Grinding water must not reach the bearings under a wafer chuck. We need a ring that turns with the chuck's shaft, at up to 600 rpm, and sheds the water outside the fixed housing.

Take the top face of the shaft's flange as datum. The flange is 96 mm in diameter and 13 mm thick. The chuck base lies on it and carries on outward, flat, at the same height. The housing's neck is 100 mm in diameter; its top lies 20 mm below the datum and falls 1 mm toward its edge. The neck rises from a wide flange 28 mm below the datum. A V-ring and a lip seal work further in, so the ring need not be tight. Heads of adjusting screws stand all round: stay within 149 mm diameter. The ring carries no load but its own. Yearly need: 90.

Since the ring need not be tight, a narrow, crooked path does the work and nothing rubs. The ring reaches 26.5 mm down, to 1.5 mm above the housing's flange, and overlaps the straight side of the neck by 5.5 mm. Its 101.5 mm lower bore leaves 0.75 mm all round the neck. Water would have to turn upward through that gap before it met the seals.

The upper 13 mm is bored 96.08 mm and bonded to the shaft's flange. Less the broken edges, the joint has π x 96 x 12 = 3600 mm² and carries only the ring, so screws would add nothing. The top is level with the flange; if it stood proud, the chuck base would rock on it.

I turn it from hollow 304 bar in two set-ups and passivate it. The outside is 110 mm, which leaves a skirt 4.25 mm thick and stays well inside the screw heads.

The model, in build123d:

```python
"""Labyrinth ring. Heights count from the chuck's top face: the top of the shaft's flange, the brief's datum, is z = -47."""

import math
from build123d import *

EDGE = (0.5, 0.5)
BASE_UNDER = -47
SKIRT_UNDER = -60
NECK_D = 100
SHAFT_FLANGE = 96
FLANGE_TOP = -75


def turned(*profile, mode=Mode.ADD):
    """Revolves a closed profile of (diameter, z) about z."""
    with BuildSketch(Plane.XZ) as section:
        Polygon(*[(d / 2, z) for d, z in profile], align=None)
    revolve(section.sketch, Axis.Z, mode=mode)


def contour(start, *steps, bore=False):
    """A turned outside or bore as (diameter, z), rising from z = start by steps of (diameter, z at its end, corner); a step's outer corners are broken."""
    points, out = [], -1 if bore else 1
    for k, (d, end, *corner) in enumerate(steps):
        for neighbour, z, way in ((k - 1, start, 1), (k + 1, end, -1)):
            across, along = corner[0] if corner else EDGE
            drop = out * (d - steps[neighbour][0]) / 2 if 0 <= neighbour < len(steps) else d
            across = drop if across and drop < across + 0.5 else across
            points += [(d - 2 * out * across, z), (d, z + way * along)][::way] if across > 0 else [(d, z)]
        start = end
    return [p for k, p in enumerate(points) if k == 0 or math.dist(p, points[k - 1]) > 1e-6]


def lathed(outside, bore=(), mode=Mode.ADD):
    """Revolves what lies between an outside contour and a bore, or the axis."""
    turned(*outside, *(bore[::-1] or [(0, outside[-1][1]), (0, outside[0][1])]), mode=mode)


LABYRINTH_OUTSIDE = contour(FLANGE_TOP + 1.5, (NECK_D + 10, BASE_UNDER))
LABYRINTH_BORE = contour(FLANGE_TOP + 1.5, (NECK_D + 1.5, SKIRT_UNDER), (SHAFT_FLANGE + 0.08, BASE_UNDER), bore=True)

with BuildPart() as skirt:  # turns with the shaft, and reaches down over the housing's neck
    lathed(LABYRINTH_OUTSIDE, LABYRINTH_BORE)

result = skirt.part
```
